When someone pulls on a robot vacuum's side brush, up to 30 N runs along the output shaft, and this washer must keep the turning acetal wheel from rubbing on the ABS cover. It lies loose round an 8.3 mm journal, between a land on the wheel and the rim of the cover's bore, 8.85 mm wide at its mouth, both 11.3 mm in outer diameter and 0.4 mm apart, within a hollow of the wheel 18.5 mm across. The shaft turns at about 208 rpm in light grease; make 300,000 a year.

Only 0.4 mm is free between the two lands, and the shaft needs some float, so the washer has to be thin. PET film of 0.25 mm leaves 0.15 mm. It is smooth and unlike both neighbours, and it may slip on either face.

The pressure is low: 30 N on the cover's ring between 8.85 and 11.3 mm, about 39 mm², gives 0.8 MPa.

The 8.7 mm hole drops over the journal with 0.2 mm to spare all round. The outside is 15 mm, so the film still reaches past the outer edges of both lands when it sits off centre, and it stays inside the wheel's hollow. A steel-rule die cuts hole and rim in one stroke, and with both faces alike it cannot be put in the wrong way up.

The model, in build123d:

```python
"""Thrust washer."""

from build123d import *

WASHER_D, WASHER_BORE, WASHER_T = 15, 8.7, 0.25

with BuildPart() as washer:
    with BuildSketch():
        Circle(WASHER_D / 2)
        Circle(WASHER_BORE / 2, mode=Mode.SUBTRACT)
    extrude(amount=WASHER_T)

result = washer.part
```
